Sixty times a year we need the 1,984 mm cross beam of a gantry, 150 mm wide, standing on two feet 1,840 mm apart and carrying a saddle that weighs 460 N with its tool and pulls up to 90 N m forward. Measured from mid-width, mid-length and underside, each foot brings six M6 at x ±48 (55 pitch) and two 6 mm dowels at x ±65; four tray arms also hang below on M6 at x ±48, y −545, −95, 225 and 675, each earthed to the beam by an M4 at x −65. Two earth lugs go on M4 in the rear face, at y −968 and 10, z 8. On top come two 15 mm rails, 1,720 long, at x ±45 on z 46, centred on y 5; a 20 mm square rack on z 52, back at x 25, centred on y −35, with 1,800 N of thrust; buffer blocks on M5 at x ±45, y −868 ±6 and 878 ±6, taking 2,700 N; switches and a wiring board on z 32; and bellows sliding on the edges at z 63. End plates use M5 at x ±66, z 8 and 42. Dust falls on it constantly.

The beam has to be straight, light and the same all along, which points to an extrusion in 6063-T6. Seats and holes are then machined.

Material sits where bending wants it: 10 mm pads under the rails and thick slot flanges at the bottom. By hand the second moment is about 0.97 × 10⁶ mm⁴, so 460 N at mid-span sags it roughly 0.9 mm, rails not counted.

Two T-slots in the underside, 96 mm apart, take the nuts for feet and tray arms. The dowels sit outside the slots and are reamed through 13 mm of solid metal, because a slot nut cannot fix an angle.

One shouldered rail seat guides the saddle, and the other is 2 mm wider than its rail. The rack's seat stands 6 mm above the rails', with its teeth over an open trough that catches dirt. Lands 12 mm wide along both lips carry the bellows. Two 12 mm holes are drilled 18 mm deep in the front face, at x 75. They break through its 3 mm wall into the hollow behind and let dust in. No neighbour uses them, so they must be left out before the beam is made.

CAD program (CadQuery, mm):

```python
"""Beam body: x runs across it toward the gantry's front, y along it from its middle, z up from its underside. FRONT and BACK below are its two ends."""

import cadquery as cq

BASE_SPACING = 1840
RAIL_W, RAIL_SCREW = 15, 4
WIDTH, HEIGHT = 150, 90
LENGTH = 1984  # between the end plates
CARRIAGE = 300
TRAVEL = 1350  # between the limit switches
OVERRUN = 25  # from a limit switch to its buffer
RAIL_X = 45
SEAT = 46  # height of the rail seats
RAIL = 1720
DRIVE_Y = -40  # pinion or nut from the carriage's middle
FLAG_Y = 40
SWITCH = (-30, 32)  # x and z of the switches' seat
BOARD = (-14, -945, 32)  # middle of the junction board's seat
BIAS = 5  # middle of the travel; the beam's keeps the slide clear of the left base and the right tray
SKIRT = 26  # height of the bellows' and carriages' sides
LIP_W, LIP_GAP = 4, 1
LAND_W, LAND_T = 12, 3  # each lip turns in to a land, which closes the bellows' side folds from below
SLOT_X, RAIL_PITCH = 48, 60
WALL, PAD, FLOOR, SHOULDER, VOID_R = 3, 10, 5, 3, 1.5
TROUGH = (-37.5, 10)  # catches what falls from the rack
PORT_IN, PORT_Z = 9, 8
FRAME_SLOT = (8.2, 3, 14, 10)  # mouth, lip, width and depth of a size 8 T-slot
BEAM_HOLE_D, BEAM_HOLE_Z, BEAM_HOLES = 12, 33, (-895, 825)
BEAM_HOLE_DEPTH = 18
BEAM_DOWELS = 130
STOP_L = 24
STOP_SCREWS = 12
BUFFER_STROKE = 11
DOWEL_D = 6
GEAR_MODULE = 2
PINION_TEETH = 20
PITCH_R = GEAR_MODULE * PINION_TEETH / 2
PINION_X = -13
RACK_SIZE = 20
RACK_SCREWS = 12
RACK_HOLE_IN = 7.5
RACK_HOLE_PITCH = 125
RACK_RISE, RACK_SHOULDER_W = 6, 2  # its seat stands over the rails', so the pinion runs near its bearing and 11 over the switches
RACK_BACK = PINION_X + PITCH_R - GEAR_MODULE + RACK_SIZE
SWITCH_SCREW = 11
HOME_IN = 55
FLAG_L = 40
BOARD_HOLES = ((-15, -17), (15, 3))
CLIP_REACH = 6.5
LEAD_ASIDE = 5.5
BEAM_EARTHS = ((-968, 8), (10, 8))
BEAM_TRAY_L, BEAM_TRAY_Y, BEAM_TRAY_SCREWS = 770, 65, 450
ARM_EARTH = 65
BOTH = (-1, 1)
THREAD_PITCH = {4: 0.7, 5: 0.8}
TAP_DRILL = {4: 3.3, 5: 4.2}


def row(count, pitch, middle=0):
    return [middle + (i - (count - 1) / 2) * pitch for i in range(count)]


def window(x0, x1, z0, z1, radius=0):
    """A bar of this section, as long as the beam."""
    bar = cq.Workplane("XY").box(abs(x1 - x0), LENGTH, abs(z1 - z0))
    if radius:
        bar = bar.edges("|Y").fillet(radius)
    return bar.translate(((x0 + x1) / 2, 0, (z0 + z1) / 2))


def bores(plane, level, points, d, depth):
    return cq.Workplane(plane).workplane(offset=level).pushPoints(points).circle(d / 2).extrude(depth)


def tapped(plane, level, points, size, depth, way=1):
    """Blind threads, each with its pilot hole."""
    pilot_depth = depth + 3 * THREAD_PITCH[size]
    thread = bores(plane, level, points, size, way * depth)
    return thread.union(bores(plane, level, points, TAP_DRILL[size], way * pilot_depth))


half, lip, floor = WIDTH / 2, HEIGHT - SKIRT - LIP_GAP, SWITCH[1]
inner, outer = (RAIL_X + s * RAIL_W / 2 for s in BOTH)
rack_seat = SEAT + RACK_RISE

# The extrusion
body = (
    window(-half, half, 0, lip, 0.8)
    .cut(window(LIP_W - half, half - LIP_W, SEAT + SHOULDER, lip - LAND_T, VOID_R))
    .cut(window(LAND_W - half, half - LAND_W, SEAT + SHOULDER, HEIGHT))
    .union(window(TROUGH[1], RACK_BACK + RACK_SHOULDER_W, SEAT, rack_seat + SHOULDER))
)

# Master rail, second rail, rack
body = (
    body.cut(window(-outer, TROUGH[0], SEAT, lip))
    .cut(window(inner - 1, outer + 1, SEAT, lip))
    .cut(window(TROUGH[1], RACK_BACK, rack_seat, lip))
)

# Trough and voids
body = (
    body.cut(window(*TROUGH, floor, lip + 2, VOID_R))
    .cut(window(TROUGH[0], TROUGH[1] - WALL, WALL, floor - FLOOR, VOID_R))
    .cut(window(TROUGH[1] + WALL, -TROUGH[0], WALL, SEAT - PAD, VOID_R))
    .cut(window(TROUGH[1] + WALL, RACK_BACK - WALL, WALL, rack_seat - PAD, VOID_R))
)
mouth, under, wide, deep = FRAME_SLOT
for s in BOTH:
    body = (
        body.cut(window(s * (WALL - TROUGH[0]), s * (half - WALL), deep + WALL, SEAT - PAD, VOID_R))
        .cut(window(s * SLOT_X - mouth / 2, s * SLOT_X + mouth / 2, 0, deep))
        .cut(window(s * SLOT_X - wide / 2, s * SLOT_X + wide / 2, under, deep, 0.5))
    )

# Rails and stops
rail_row = row(int((RAIL - 30) // RAIL_PITCH) + 1, RAIL_PITCH, BIAS)
stop_row = [BIAS + end * ((TRAVEL + CARRIAGE + STOP_L) / 2 + OVERRUN + BUFFER_STROKE) for end in BOTH]
rails = [(s * RAIL_X, y) for s in BOTH for y in rail_row]
stops = [(s * RAIL_X, y) for s in BOTH for middle in stop_row for y in row(2, STOP_SCREWS, middle)]
body = body.cut(bores("XY", SEAT, rails, RAIL_SCREW, -PAD)).cut(bores("XY", SEAT, stops, 5, -PAD))

# Rack, with a pin at its middle
rack_x, rack_y = RACK_BACK - RACK_HOLE_IN, BIAS + DRIVE_Y
rack = [(rack_x, y) for y in row(RACK_SCREWS, RACK_HOLE_PITCH, rack_y)]
body = body.cut(bores("XY", rack_seat, rack, 6, -PAD)).cut(bores("XY", rack_seat, [(rack_x, rack_y)], DOWEL_D, -PAD))

# Lower limit, home and upper limit switches, junction board and lead clips
low, high = (BIAS + FLAG_Y + s * (TRAVEL + FLAG_L) / 2 for s in BOTH)
switches = [(SWITCH[0], y - SWITCH_SCREW) for y in (low, low + HOME_IN, high)]
board = [(BOARD[0] + dx, BOARD[1] + dy) for dx, dy in BOARD_HOLES]
clips = [(SWITCH[0] + LEAD_ASIDE - CLIP_REACH, y) for y in row(5, 280)]
body = body.cut(bores("XY", floor, switches + board + clips, 3, -FLOOR))

# End plates
ports = [(s * (half - PORT_IN), z) for s in BOTH for z in (PORT_Z, SEAT - 4)]
for s in BOTH:
    body = body.cut(tapped("XZ", s * LENGTH / 2, ports, 5, 12, -s))

# Earths
body = body.cut(tapped("YZ", -half, BEAM_EARTHS, 4, 9))

# Feet and arms
feet = [(i * BEAM_DOWELS / 2, j * BASE_SPACING / 2) for i in BOTH for j in BOTH]
BEAM_TRAY_ROW = row(2, BEAM_TRAY_L, BEAM_TRAY_Y)
ARM_ROW = [y for middle in BEAM_TRAY_ROW for y in row(2, BEAM_TRAY_SCREWS, middle)]
arms = [(-ARM_EARTH, y) for y in ARM_ROW]
body = body.cut(bores("XY", 0, feet, DOWEL_D, deep + WALL)).cut(bores("XY", 0, arms, 4, deep + WALL))

# Holes in the front face
for y in BEAM_HOLES:
    face = bores("YZ", half, [(y, BEAM_HOLE_Z)], BEAM_HOLE_D, -BEAM_HOLE_DEPTH)
    point = cq.Solid.makeCone(  # the drill's point
        BEAM_HOLE_D / 2, 0, 0.3 * BEAM_HOLE_D,
        cq.Vector(half - BEAM_HOLE_DEPTH, y, BEAM_HOLE_Z), cq.Vector(-1, 0, 0),
    )
    body = body.cut(face).cut(cq.Workplane(obj=point))

result = body
```
